A control box stands between two profile uprights on a cleanroom cart. Its top must be tied to each upright by a bracket, which is the part to design.

- The upright's face is vertical, with an 8 mm slot for M5 nuts along its centre line. Nuts can sit at any height.
- The box's flat top meets this face at a right angle and ends 4 short of it. Two M4 threads in the top lie 19 from the face, one level with the slot's centre line and one 20 further forward.
- The other upright is the mirror image. The same part must fit both.
- The spacing between box and upright may vary by 1 mm.
- Load: with the door open, its 4.5 kg hang 395 behind the box's feet and the other 11 kg about 25 behind. Over a height of 450 that pulls about 45 N backward, parallel to the upright's face, nearly all on one bracket.
- 600 a year.

Two faces at a right angle, screws in both and a small load call for a folded angle. I cut it from 2 mm stainless 304 and bend it once. Bare stainless suits the cleanroom without paint.

The bracket is 40 wide and centred on the two M4 threads, so the upright's slot lies 10 to one side of its middle, and on the other upright 10 to the other side. A slot 26 long in the leg reaches both: 10 plus half an M5 screw is 12.5, within 13. One symmetrical part therefore serves left and right. The leg is 52 high and has three such slots, at 19, 30 and 41; the screw sits in the top one.

The 30 mm foot has two slots 6.5 x 4.5, which let it move 1.25 either way toward the upright.

The 45 N pull runs along the leg's slot, so friction must hold it. An M5 screw tightened to only 2 kN holds 2,000 x 0.15 = 300 N.

The part in build123d (millimetres):

```python
"""Top bracket."""

from build123d import *

BRACKET_T = 2
TOP_BRACKET_W = 40
TOP_BRACKET_H = 52
TOP_BRACKET_FOOT = 30
TOP_SLOT, TOP_SLOT_ZS, TOP_SCREW_PITCH, TOP_SCREW_IN = (26, 6), (19, 30, 41), 20, 19
UP = (0, 0, 1)
SIDES = (-1, 1)


def beside(path, gap):
    """A path moved to its left."""
    points = [Vector(p) for p in path]
    normals = [Vector(UP).cross(b - a).normalized() for a, b in zip(points, points[1:])]
    return [p + (m + n) * (gap / (1 + m.dot(n))) for p, m, n in zip(points, normals[:1] + normals, normals + normals[-1:])]


def folded(path, t, plane, r=None):
    """Section of a sheet that lies left of the path, bent with an inside radius of one thickness, or r."""
    face, back, r = [Vector(p) for p in path], beside(path, t), r or t
    with BuildSketch(plane) as section:
        with BuildLine():
            Polyline(*face, *back[::-1], close=True)
        make_face()
        for k in range(1, len(face) - 1):
            turns_left = (face[k] - face[k - 1]).cross(face[k + 1] - face[k]).Z > 0
            for corner, outer in ((face[k], turns_left), (back[k], not turns_left)):
                fillet(section.vertices().sort_by_distance(corner)[0], r + t if outer else r)
    return section.sketch


def angle(foot, height, width, r=BRACKET_T):
    """Its heel lies on the x axis, the foot toward +y and the leg up."""
    with BuildPart() as bracket:
        extrude(folded([(0, height), (0, 0), (foot, 0)], BRACKET_T, Plane.YZ, r), width / 2, both=True)
        fillet(bracket.edges().filter_by(Axis.Y).group_by(Axis.Z)[-1] + bracket.edges().filter_by(Axis.Z).group_by(Axis.Y)[-1], 2)
    return bracket.part


with BuildPart() as bracket:
    add(angle(TOP_BRACKET_FOOT, TOP_BRACKET_H, TOP_BRACKET_W))
    with BuildSketch(Plane.XZ), Locations(*[(0, z) for z in TOP_SLOT_ZS]):
        RectangleRounded(*TOP_SLOT, 1.5)
    extrude(amount=-BRACKET_T, mode=Mode.SUBTRACT)
    with BuildSketch(), Locations(*[(s * TOP_SCREW_PITCH / 2, TOP_SCREW_IN) for s in SIDES]):
        SlotOverall(6.5, 4.5, rotation=90)
    extrude(amount=BRACKET_T, mode=Mode.SUBTRACT)

result = bracket.part
```
